- Job: on a walking exoskeleton, spread the force that keeps the wearer's knee straight over the front of the shin.
- Datum: centre of four M5 screws at x ±9.5, y ±11 mm, on the flat inner face of a supporting arm. x runs forward, y up the leg.
- From x = 16 the arm curves round the shin through 95°, with an inside radius of 78.5 mm. It is 64 mm wide at the start of the curve and 24 mm at its end. Behind the screws it narrows to 40 mm at x = -20, where it ends.
- Inside lie 2 mm of cloth and 8 mm of foam, 104 mm high, then a calf of up to 67 mm radius.
- Load: 980 N, from the motor's peak of 110 Nm at a knee axis 112 mm higher; 1160 N when the locked brake holds the knee with 130 Nm.
- Worn against clothing; sweat and disinfectant.
- 60 a year.

The arm already carries the bending, so this piece only has to widen it. A 1.5 mm sheet of 6061-T6 fills the step between the arm's 78.5 mm radius and the 77 mm that calf, foam and cloth need. It is laser-cut flat and rolled, with no tool of its own.

I make it 84 mm high, wider than the arm all round the curve but inside the height of the foam. Over roughly 84 × 77 mm, 980 N is 0.15 MPa, and the locked brake's 1160 N is 0.18 MPa. The curve runs on to 100°, just past the arm. There the end turns 40° outward into a 9 mm lip with rounded corners, so no edge digs into the leg when the shin slides in.

Behind the screws the sheet narrows to 40 mm. Four 5.5 mm holes share the arm's screws. There are also two 6 mm holes in the curve.

The model, in CadQuery:

```python
"""Shin shell. Lies in the supporting arm, and spreads the knee's support force over the shin.
x and y are the brief's; z points away from the leg, and the arm's flat inner face, the datum, is at z = -27."""

import math
import cadquery as cq


def sin(angle):
    return math.sin(math.radians(angle))


def cos(angle):
    return math.cos(math.radians(angle))


def pairs(x, *ys):
    return [(side * x, y) for y in ys for side in (-1, 1)]


CLEAR = {3: 3.4, 4: 4.5, 5: 5.5, 6: 6.6}
RAIL_BOSS = -21
CUFF_FLAT = 32
BRACKET = {"hip": 5, "knee": 6}  # thickness of the supporting arm is "knee"; the arm has about 100 MPa under the rated torque, 205 under the peak and 245 against the locked brake
CUFF_SCREWS = pairs(9.5, -11, 11)
BRACKET_HOLE = 6
SHIN_REAR = -20
SHIN_ARM_TAIL = 40
SHELL, SHELL_R, SHELL_WRAP, SHELL_FLARE, SHELL_LIP = 1.5, 77, 100, (40, 12), 9
SHELL_HEIGHT, SHELL_HOLE_Y, SHELL_HOLE_ANGLE = 84, 32, 50


def band_stations(band):
    """(x, z, heading) at the start, middle and end of each move of a strip's middle line.
    A band is (thickness, start, moves); a move is a length, or (angle, inner radius)."""
    thickness, (x, z, heading), moves = band
    for move in moves:
        if isinstance(move, tuple):
            radius = math.copysign(move[1] + thickness / 2, move[0])
            turns = [heading + move[0] * share for share in (0, 0.5, 1)]
            stations = [(x + radius * (sin(a) - sin(heading)), z - radius * (cos(a) - cos(heading)), a) for a in turns]
        else:
            stations = [(x + move * share * cos(heading), z + move * share * sin(heading), heading) for share in (0, 0.5, 1)]
        yield stations
        x, z, heading = stations[-1]


def bend_strip(band, height):
    """A strip of even thickness, bent in the XZ plane, with its height centred on y = 0."""
    thickness, _, moves = band
    runs = list(band_stations(band))
    inner, outer = [
        [[(x - half * sin(a), z + half * cos(a)) for x, z, a in run] for run in runs]
        for half in (-thickness / 2, thickness / 2)
    ]
    section = cq.Workplane("XZ").moveTo(*inner[0][0])
    for (_, middle, end), move in zip(inner, moves):
        section = section.threePointArc(middle, end) if isinstance(move, tuple) else section.lineTo(*end)
    section = section.lineTo(*outer[-1][2])
    for (start, middle, _), move in zip(reversed(outer), reversed(moves)):
        section = section.threePointArc(middle, start) if isinstance(move, tuple) else section.lineTo(*start)
    return section.close().extrude(height / 2, both=True)


CUFF_FACE = RAIL_BOSS - BRACKET["knee"] - SHELL
SHIN_SHELL_BAND = (SHELL, (SHIN_REAR, CUFF_FACE + SHELL / 2, 0), [CUFF_FLAT / 2 - SHIN_REAR, (-SHELL_WRAP, SHELL_R), 2, SHELL_FLARE, SHELL_LIP])

side = [(SHIN_REAR, SHIN_ARM_TAIL / 2), (CUFF_FLAT / 2 - 4, SHELL_HEIGHT / 2), (2 * SHELL_R, SHELL_HEIGHT / 2)]
x, z, heading = list(band_stations(SHIN_SHELL_BAND))[-1][-1]

outline = (
    cq.Workplane("XY")
    .polyline(side + [(px, -py) for px, py in reversed(side)])
    .close()
    .extrude(-2 * SHELL_R)
    .edges("|Z")
    .fillet(6)
)
screw_holes = (
    cq.Workplane("XY", origin=(0, 0, CUFF_FACE))
    .pushPoints(CUFF_SCREWS)
    .circle(CLEAR[5] / 2)
    .extrude(RAIL_BOSS - CUFF_FACE)
)
cross_holes = (
    cq.Workplane(
        cq.Plane(
            origin=(CUFF_FLAT / 2, 0, CUFF_FACE - SHELL_R),
            xDir=(0, 1, 0),
            normal=(sin(SHELL_HOLE_ANGLE), 0, cos(SHELL_HOLE_ANGLE)),
        )
    )
    .pushPoints([(-SHELL_HOLE_Y, 0), (SHELL_HOLE_Y, 0)])
    .circle(BRACKET_HOLE / 2)
    .extrude(2 * SHELL_R)
)

result = (
    bend_strip(SHIN_SHELL_BAND, SHELL_HEIGHT)
    .faces(cq.selectors.NearestToPointSelector((x, 0, z)))
    .edges("#Y")
    .fillet(SHELL_LIP - 1)
    .intersect(outline)
    .cut(screw_holes)
    .cut(cross_holes)
)
```
